If a robot's elbow joint overruns, the lower arm strikes one of two pins standing in the elbow's aluminium casting, each in a 20 mm reamed hole at least 58 mm deep and open behind, with a 26 mm spot face. The arm meets the pin from 20 to 34 mm above that face, on a bought polyurethane sleeve of 16 mm bore and length and 26 mm outside. Each pin must bear 8.4 kN there without yielding, yet in a full-speed overrun of 115 J it must give way at no more than 25 kN to spare the casting, and then be replaceable; 400 are needed a year.

The pin is a fuse, so its shank is sized from both sides. The load's middle lies 27 mm above the spot face and the shank starts 3 mm above it, so the lever is 24 mm. With 42CrMo4 tempered to a yield of 750 MPa, a 16 mm shank sees 8.4 kN × 24 mm = 202 N m, or 501 MPa: it stays straight. It bends fully at 16³ / 6 × 750 = 512 N m, about 21 kN, below the casting's limit. Bending through 13° at that moment takes up the 115 J.

The spigot is thicker, 20 mm, so the pin bends outside the casting. It sits 50 mm deep to spread the load on the aluminium. It is ground 0.025 mm over size, so a light press holds it, and the open hole lets a bent one be driven out.

A 24 mm collar, 1.5 thick, sets the depth on the spot face. Above it a short cone eases the step to the shank. Everything is round, so it is turned from bar.

The part in FreeCAD (millimetres):

```python
"""J3 stop pin."""

import FreeCAD as App
import Part
from FreeCAD import Vector

STOP_SPIGOT = 20
STOP_D = 26
PIN_DEPTH = 50
J3_PIN_SHANK, J3_PIN_LENGTH, J3_PIN_GRIP = 16, 34, 0.025  # the spigot is ground, so that a light grip is enough
J3_STOP_PIN = [(0, -PIN_DEPTH), (STOP_SPIGOT + J3_PIN_GRIP, -PIN_DEPTH, 1), (STOP_SPIGOT + J3_PIN_GRIP, 0), (STOP_D - 2, 0), (STOP_D - 2, 1.5), (J3_PIN_SHANK + 2, 1.5), (J3_PIN_SHANK, 3),
               (J3_PIN_SHANK, J3_PIN_LENGTH, 1), (0, J3_PIN_LENGTH)]


def chamfered(steps):
    """A turned section (diameter, height, chamfer) as points (radius, height)."""
    corners = [Vector(s[0] / 2, 0, s[1]) for s in steps]
    points = []
    for k, here in enumerate(corners):
        size = steps[k][2] if len(steps[k]) > 2 else 0
        if size:
            before = (here - corners[k - 1]).normalize()
            after = (corners[(k + 1) % len(corners)] - here).normalize()
            points += [here - before * size, here + after * size]
        else:
            points.append(here)
    return [(p.x, p.z) for p in points]


def profile(steps):
    """The sketch of a turned section, beside the z axis."""
    points = [Vector(r, 0, z) for r, z in chamfered(steps)]
    return Part.Face(Part.makePolygon(points + points[:1]))


def turned(steps):
    return profile(steps).revolve(Vector(0, 0, 0), Vector(0, 0, 1), 360)


result = turned(J3_STOP_PIN)
Part.show(result)
```
